This shaft takes the drive from a belt pulley to the wave generator of a strain-wave reducer in a prosthetic elbow. Along its axis, from the elbow's mid-plane, the generator's 6 mm bore runs from -0.5 to 13.5 mm, with an M3 set screw at 2.5 mm. Two bearings of 6 x 13 x 5 mm fill 16 to 26 mm. The pulley occupies 28.5 to 37 mm; its 6 mm bore has a flat 0.5 mm deep. Peak torque is 0.4 N m at up to 5,250 rpm, and the belt pulls sideways with about 80 N at 33 mm. The shaft must not wander lengthwise. Twenty are needed each year.

Every bore is 6 mm, so the shaft stays 6 mm nearly throughout, 37.5 mm long. I turn it from 303 stainless, which cuts cleanly and does not rust where nobody looks.

An 8 mm collar from 13.5 to 16 mm separates the generator from the bearings and gives both a face to rest on. Beyond the bearings a snap ring sits in a groove of 5.7 mm, so the shaft is held both ways. The bearing seat is 5 µm over size for a light press.

The belt bends the shaft most in the middle of the outer bearing: 80 N × 9.5 mm / 21 mm³ = 36 MPa. Torsion adds about 9 MPa. Both are low for this steel. The weak spot is the snap ring's groove: 80 N × 7 mm / 18 mm³ = 31 MPa, which its sharp corners can raise fivefold, to about 155 MPa. This steel bears about 240 MPa in endless rotating bending, so the groove holds too, but with far less to spare.

Two flats, 0.5 mm deep, are milled last. One takes the generator's set screw, and the other drives the pulley, so torque never depends on glue.

CAD program (OpenSCAD, mm):

```openscad
// Wave shaft.

$fn = 96;
eps = 0.01;

SEAT = 0.01;
LEAD = 0.4;
SHAFT_BEARING = [6, 13, 5];
SPLINE_SEAT = 7;
SPLINE_THICK = 6.5;
SPLINE_TOP = SPLINE_SEAT + SPLINE_THICK;
PLATE_IN = 24;
PLATE_THICK = 4;
PLATE_OUT = PLATE_IN + PLATE_THICK;
BELT_WIDTH = 6;
BELT_IN = 30;
SHAFT_D = 6;
SHAFT_FOOT = -0.5;
SHAFT_END = BELT_IN + BELT_WIDTH + 1;
SHAFT_COLLAR_D = 8;
FLAT_DEPTH = 0.5;
SHAFT_SHOULDER = 16;
WAVE_SCREW_AT = 2.5;
PULLEY_FROM = PLATE_OUT + 0.5;
SHAFT_RING = [5.7, 7.1, 0.7];
RING_PLAY = 0.1;
SHAFT_BEARING_END = SHAFT_SHOULDER + 2 * SHAFT_BEARING[2];
SHAFT_GROOVE = [SHAFT_BEARING_END, SHAFT_BEARING_END + SHAFT_RING[2] + RING_PLAY];
SHAFT_SEAT_D = SHAFT_D + SEAT / 2;

// The corners (diameter, z) of the turned profile
WAVE_SHAFT = [
    [0, SHAFT_FOOT],
    [SHAFT_D - 2 * LEAD, SHAFT_FOOT],
    [SHAFT_D, SHAFT_FOOT + LEAD],
    [SHAFT_D, SPLINE_TOP],
    [SHAFT_COLLAR_D, SPLINE_TOP],
    [SHAFT_COLLAR_D, SHAFT_SHOULDER],
    [SHAFT_SEAT_D, SHAFT_SHOULDER],
    [SHAFT_SEAT_D, SHAFT_GROOVE[0]],
    [SHAFT_RING[0], SHAFT_GROOVE[0]],
    [SHAFT_RING[0], SHAFT_GROOVE[1]],
    [SHAFT_SEAT_D, SHAFT_GROOVE[1]],
    [SHAFT_SEAT_D, SHAFT_END - LEAD],
    [SHAFT_SEAT_D - 2 * LEAD, SHAFT_END],
    [0, SHAFT_END]
];
SHAFT_FLATS = [
    [SHAFT_FOOT - eps, WAVE_SCREW_AT + 2.5],
    [PULLEY_FROM, SHAFT_END + eps]
];

module half_section(profile) {
    polygon([for (p = profile) [p[0] / 2, p[1]]]);
}

difference() {
    rotate_extrude() half_section(WAVE_SHAFT);
    for (flat = SHAFT_FLATS)
        translate([SHAFT_D / 2 - FLAT_DEPTH, -SHAFT_D / 2, flat[0]])
            cube([SHAFT_D, SHAFT_D, flat[1] - flat[0]]);
}
```
